Half the housing of a mains hair curler, carrying keys and display. Datum: tail, axis z, parting y=0; mm.

- Skin radius@z: 13.5@21.5, 16.4@80, 16.1@118, 18.7@148, 27.4@175, 32.9@208, 34.2@269, 40.2@287
- Top edge (x,z): (0,214), (17,226), (28.5,270.5), (42,283.5)
- Live boards: face y=2.6, screws z=40, 85.5, 142
- Heater leads: two, Ø1.8, held off the seams at x=6.5, y=−2 and −3.8, z=81.8
- Keys: 7×11 at x=±4.5, z=131; 3.8×6 facing −x at y=4.6, z=93, 103, 113, 123; all eared behind the wall
- Window pane: 11.8×25.8, z=104
- Drive frame: Ø51, z=180–184.6; lug faces y=1.5, screws x=±19.6, z=171.5
- Liner slot: 8.1×1.4, y=23, z=195
- Other half: inner lip 1.2 high, 1.05 thick; pins Ø1.8×4, x=±31.8, z=268
- Cord neck: Ø8, z=14–16.3, 100 N pull shared by both halves
- Swivel plate: Ø22.4, z=24.3–26.3, notched at y=±11.2
- Tail cone: bore Ø21.3, keys x=±3, snap hooks x=±6.9 to ±8.1 with 0.5 barbs inward
- Moulds: side slides, no lifters
- 200,000 yearly

The wall covers live boards, so it is flame-retardant PC, injection moulded across the axis and painted. It is 2.2 mm thick.

Everything inside is laid in from the parting side. Bosses with 1.8 mm pilot holes take thread-forming screws for the boards and the frame's lugs. Ribs form a groove for the frame's rim, and a tongue enters the liner's slot.

Key openings are 0.2 mm larger than the keys all round, with seats behind the wall for the ears. The four side openings face across the draw, so one slide forms them all.

Along the seam a 1.4 mm deep step leaves 1.05 mm of wall outside the other half's lip. Crush ribs in the two sockets grip its pins.

At the tail, a 1.8 mm end wall with an 8.4 mm hole enters the cord's groove. Shared by both halves, 100 N bends it to about 14 MPa, low for PC. Slots and keyways beside it take the tail cone.

The part in CadQuery (millimetres):

```python
"""Control-side shell."""

import cadquery as cq
from math import hypot, radians, tan

WALL, PLAY, DRAFT = 2.2, 0.1, 1
CONE_H = 19
RING_TOP = 21.5
PROFILE = [(RING_TOP, 13.5), (30, 14.6), (50, 15.9), (80, 16.4), (118, 16.1), (132, 16.5), (148, 18.7), (157, 21.1), (175, 27.4),
           (184, 30.1), (194, 32), (208, 32.9), (232, 33.2), (256, 33.5), (269, 34.2), (279, 36.6), (287, 40.2), (296, 45)]  # height, radius
PETAL_SEAM = [(33, 277), (42, 283.5)]  # x, height of the shells' edge
OPEN_SEAM = [(0, 214), (9, 217), (17, 226), (23.5, 247), (28.5, 270.5)]
PLUG_X = 19.6
PLUG_Z = 171.5
LAP, LAND, LAP_Z = 1.2, 1.15, 30  # the lip between the shells, and the wall left beside it
PIN_X, PIN_Z, PIN_D, PIN_L = 31.8, 268, 1.8, 4  # pins that hold the petals shut
LUG_T = 3
SPIGOT_R, SPIGOT_Z, GATE_X = 10.6, 14.2, 9.3  # the shells' end under the cone
SPLINE_X, SPLINE_Y = 3, 9.1  # four ribs that key the cone to the shells, so a twist spares its hooks
HOOK_X = 6.9
HOOK_T = 1.2
HOOK_W = 4.8
BARB = 0.5
RIB, CRUSH = 1.4, 0.2  # ribs, and how tight the crush ribs of a press fit are across
MOTOR_Z = 180
FRAME_R = 25.5
FRAME_RIM = 4.6
PILOT = 1.8
ROTOR_R = 22.5
RUN_GAP = 0.7
LINER_T = 1.7
TONGUE_Z = 195
TONGUE_W = 8
LINER_HOLE = ROTOR_R + RUN_GAP
BOARD_Y, BOARD_T, BOARD_W = 1, 1.6, 26
BOARD_TOP = BOARD_Y + BOARD_T
POWER_SCREWS, CONTROL_SCREWS, POWER_RIB_Z = [40], [85.5, 142], 66
BOARD_SCREWS = POWER_SCREWS + CONTROL_SCREWS
FORK_X, FORK_Z, FORK_END, LEAD_D = 6.5, 81.8, -6, 1.8  # a fork between the boards holds the heater's leads away from the seams
TURN_X = 4.5
TURN_Z = 131
TURN_KEY = (7, 11)
SET_Y, SET_Z, SET_KEY, SET_SEAT = 4.6, (93, 103, 113, 123), (3.8, 6), 11
KEY_GAP = 0.2
EAR_W = 2.2
TURN_EAR = 12
SET_EAR = 12.5
LCD_Z = 104
WINDOW = (12, 26)
LEDGE_Z, FLOAT = RING_TOP + WALL, 0.6  # the plate floats with the cord, so a pull goes into the groove and leaves the contacts shut
PLATE_Z = LEDGE_Z + FLOAT
PLATE_T = 2
GROOVE_R = 4
SLOPE = tan(radians(DRAFT))


def eased(rows, x):
    """The value at x on a smooth curve through the rows that never overshoots them."""
    rates = [(b[1] - a[1]) / (b[0] - a[0]) for a, b in zip(rows, rows[1:])]
    slopes = [rates[0], *(2 * p * q / (p + q) if p * q > 0 else 0 for p, q in zip(rates, rates[1:])), rates[-1]]
    k = sum(row[0] < x for row in rows[1:-1])
    step = rows[k + 1][0] - rows[k][0]
    t = (x - rows[k][0]) / step
    return rows[k][1] + step * t * (rates[k] * t * (3 - 2 * t) + slopes[k] * (1 - t) ** 2 - slopes[k + 1] * t * (1 - t))


def radius(z, inset=0):
    """The housing's radius at that height, inset under its skin."""
    return eased(PROFILE, z) - inset * hypot(1, (eased(PROFILE, z + 2) - eased(PROFILE, z - 2)) / 4)


def skin(inset, bottom=RING_TOP):
    top = PROFILE[-1][0]
    return [(radius(z, inset), z) for z in (bottom + (top - bottom) * k / 54 for k in range(55))]


def body(inset):
    """The housing as a solid, inset under its skin."""
    line = skin(inset)
    return (
        cq.Workplane("XZ")
        .spline(line)
        .lineTo(0, line[-1][1])
        .lineTo(0, RING_TOP)
        .close()
        .revolve(360, (0, 0, 0), (0, 1, 0))
    )


def over_seam():
    """All that lies above the edge of the shell."""
    root, tip = PETAL_SEAM
    edge = [(x, eased(OPEN_SEAM + PETAL_SEAM, abs(x))) for x in (root[0] * k / 12 for k in range(-12, 13))]
    return (
        cq.Workplane("XZ")
        .spline(edge)
        .lineTo(*tip)
        .lineTo(60, tip[1])
        .lineTo(60, 310)
        .lineTo(-60, 310)
        .lineTo(-60, tip[1])
        .lineTo(-tip[0], tip[1])
        .close()
        .extrude(-60)
    )


def across(y, side):
    """A sketch plane at y with the product's x, whose normal points to that side. Heights on it are -side * z."""
    return cq.Plane(origin=(0, y, 0), xDir=(1, 0, 0), normal=(0, side, 0))


def post(side, x, y, z, wide, high=None, reach=34, taper=-DRAFT):
    """A drafted boss (round) or rib (wide x high) that starts at y and runs toward that side."""
    base = cq.Workplane(across(y, side)).center(x, -side * z)
    if taper == 0:
        return base.rect(wide, high).extrude(reach)
    grow = -2 * reach * tan(radians(taper))
    if high:
        return base.rect(wide, high).workplane(offset=reach).rect(wide + grow, high + grow).loft(ruled=True)
    return base.circle(wide / 2).workplane(offset=reach).circle((wide + grow) / 2).loft(ruled=True)


def pilot(at, way, depth):
    """A cored hole for a thread-forming screw, drafted about its nominal size."""
    return cq.Solid.makeCone(PILOT / 2 + 0.08, PILOT / 2 + 0.08 - 0.75 * SLOPE * depth, depth, cq.Vector(*at), cq.Vector(*way))


def crush_ribs(seat, count, length, plane):
    """Sharp ribs along a bore, whose crests stand just past the seat's radius and give before the wall does."""
    crest = seat - CRUSH / 2
    half = 0.6 * tan(radians(60)) / 2
    return [
        cq.Workplane(plane)
        .transformed(rotate=(0, 0, (k + 0.5) * 360 / count))
        .polyline([(crest, 0), (crest + 0.9, -half), (crest + 0.9, half)])
        .close()
        .extrude(length)
        for k in range(count)
    ]


def lap_strip(start, end, depth):
    """The inner part of the wall along both seams, from the parting toward +y."""
    outer, inner = skin(start, LEDGE_Z), skin(end, LEDGE_Z)
    strip = (
        cq.Workplane("XZ")
        .spline(outer)
        .lineTo(*inner[-1])
        .spline(inner[::-1])
        .close()
        .extrude(-depth)
    )
    span = cq.Workplane("XY", origin=(0, 0, LAP_Z)).box(100, 4 * depth, PIN_Z - 5 - LAP_Z, centered=(True, True, False))
    strip = strip.intersect(span)
    return strip.union(strip.mirror("YZ"))


def half_shell(bosses):
    """The wall of one shell with its tail spigot, the ribs that both shells have, and its own bosses."""
    outer, inner = skin(0), skin(WALL, LEDGE_Z)
    ribs = list(bosses)
    ribs.append(post(1, 0, 9, PLATE_Z + PLATE_T + FLOAT + RIB / 2, 7, RIB))  # over the swivel plate
    ribs.append(post(1, 0, 10, PLATE_Z + PLATE_T / 2, 1.6, PLATE_T + 2 * FLOAT + 1))  # its key
    for z in (MOTOR_Z - PLAY - RIB / 2, MOTOR_Z + FRAME_RIM + PLAY + RIB / 2):
        ribs.append(post(1, 0, FRAME_R - 2.5, z, 12, RIB))  # groove for the frame's rim
    ribs.append(post(1, 0, LINER_HOLE + PLAY, TONGUE_Z, TONGUE_W, RIB))  # tongue that holds the liner
    ribs.append(post(1, 0, LINER_HOLE + LINER_T + PLAY, TONGUE_Z, RIB, 5))
    for x in (-1, 1):
        ribs.append(post(1, x * BOARD_W / 2, BOARD_TOP, POWER_RIB_Z, 5, RIB))  # slot for the power board
        ribs.append(post(1, x * PIN_X, 0, PIN_Z, PIN_D + 2.4))
        ribs.append(post(1, x * (PLUG_X + 4.5), LUG_T / 2 + 0.5, PLUG_Z, 6, RIB))  # ties the screw boss to the wall
    inside = ribs[0]
    for rib in ribs[1:]:
        inside = inside.union(rib)
    inside = inside.intersect(body(WALL / 2))

    wall = (
        cq.Workplane("XZ")
        .spline(outer)
        .lineTo(*inner[-1])
        .spline(inner[::-1])
        .lineTo(SPIGOT_R - 1.8, LEDGE_Z)
        .lineTo(SPIGOT_R - 1.8, SPIGOT_Z + 2)
        .lineTo(GROOVE_R + 0.2, SPIGOT_Z + 1.8)
        .lineTo(GROOVE_R + 0.2, SPIGOT_Z)
        .lineTo(SPIGOT_R - 0.6, SPIGOT_Z + 0.3)
        .lineTo(SPIGOT_R, SPIGOT_Z + 1.8)
        .lineTo(SPIGOT_R, RING_TOP)
        .close()
        .revolve(180, (0, 0, 0), (0, 1, 0))
    )
    shell = inside.union(wall).cut(over_seam())

    spigot = cq.Workplane("XY", origin=(0, 0, SPIGOT_Z)).circle(SPIGOT_R - 1).extrude(LEDGE_Z - SPIGOT_Z)
    shell = shell.union(post(1, 0, SPLINE_Y - 1.5, SPIGOT_Z + 4.5, 2 * SPLINE_X + 4.4, 7).intersect(spigot))  # backs the keyways
    for x in (-SPLINE_X, SPLINE_X):
        shell = shell.cut(post(1, x, SPLINE_Y - PLAY, CONE_H - 3, RIB + PLAY, 6.2, reach=3))
    shell = shell.union(post(1, GATE_X, 0, SPIGOT_Z + 0.5, 1.4, 1, reach=1.9, taper=0))  # flat for the gate
    slot_x = HOOK_X + (HOOK_T + BARB) / 2
    slots = (  # slots for the cone's hooks
        cq.Workplane("XY", origin=(0, 0, SPIGOT_Z + 1))
        .pushPoints([(-slot_x, 0), (slot_x, 0)])
        .box(HOOK_T + BARB + PLAY, HOOK_W - 1, 2.6)
    )
    return shell.cut(slots)


def key_holes(reach=12):
    """The four openings for the setting keys, along -x."""
    return (
        cq.Workplane("YZ", origin=(-SET_SEAT, 0, 0))
        .pushPoints([(SET_Y, z) for z in SET_Z])
        .rect(SET_KEY[0] + 2 * KEY_GAP, SET_KEY[1] + 2 * KEY_GAP)
        .extrude(-reach)
        .edges("|X")
        .fillet(1.6 + KEY_GAP)
    )


bosses = [post(1, x, LUG_T / 2, PLUG_Z, 4.8) for x in (-PLUG_X, PLUG_X)] + [post(1, 0, BOARD_TOP, z, 4.6) for z in BOARD_SCREWS]
for end in (-1, 1):  # seats for the keys' ears
    bosses += [post(1, x, TURN_EAR + PLAY, TURN_Z + end * (TURN_KEY[1] + RIB) / 2, EAR_W + 1, RIB + 0.2) for x in (-TURN_X, TURN_X)]
    bosses += [post(1, -SET_EAR - PLAY - 2, BOARD_TOP + PLAY, z + end * (SET_KEY[1] + RIB) / 2, 4, RIB + 0.1, taper=0) for z in SET_Z]
bosses.append(post(1, FORK_X, FORK_END, FORK_Z, LEAD_D + 3, 1.1, taper=-DRAFT / 2).cut(post(-1, FORK_X, BOARD_Y - 2, FORK_Z, LEAD_D - PLAY, 3)))

shell = half_shell(bosses).cut(lap_strip(LAND - PLAY, WALL + 0.6, LAP + 0.2))
for x in (-1, 1):
    shell = shell.cut(cq.Workplane(obj=pilot((x * PLUG_X, LUG_T / 2, PLUG_Z), (0, 1, 0), 12)))
for x in (-PIN_X, PIN_X):  # sockets for the pins
    socket = cq.Plane(origin=(x, 0, PIN_Z), xDir=(0, 0, 1), normal=(0, 1, 0))
    across_corners = (PIN_D + 2 * PLAY) * hypot(1, tan(radians(30)))
    shell = shell.cut(cq.Workplane(socket).polygon(6, across_corners).extrude(PIN_L + 1))
    seat = cq.Plane(origin=(x, 0.5, PIN_Z), xDir=(0, 0, 1), normal=(0, 1, 0))
    for rib in crush_ribs(PIN_D / 2, 6, PIN_L + 0.5, seat):
        shell = shell.union(rib)
for z in BOARD_SCREWS:
    shell = shell.cut(cq.Workplane(obj=pilot((0, BOARD_TOP, z), (0, 1, 0), radius(z, WALL) - BOARD_TOP - 0.2)))

window = cq.Workplane(across(8, 1)).center(0, -LCD_Z).rect(*WINDOW).extrude(16).edges("|Y").fillet(2)
turn_holes = (
    cq.Workplane(across(8, 1))
    .pushPoints([(-TURN_X, -TURN_Z), (TURN_X, -TURN_Z)])
    .rect(TURN_KEY[0] + 2 * KEY_GAP, TURN_KEY[1] + 2 * KEY_GAP)
    .extrude(16)
    .edges("|Y")
    .fillet(1.6 + KEY_GAP)
)
shell = shell.cut(window).cut(turn_holes).cut(key_holes())

result = shell
```
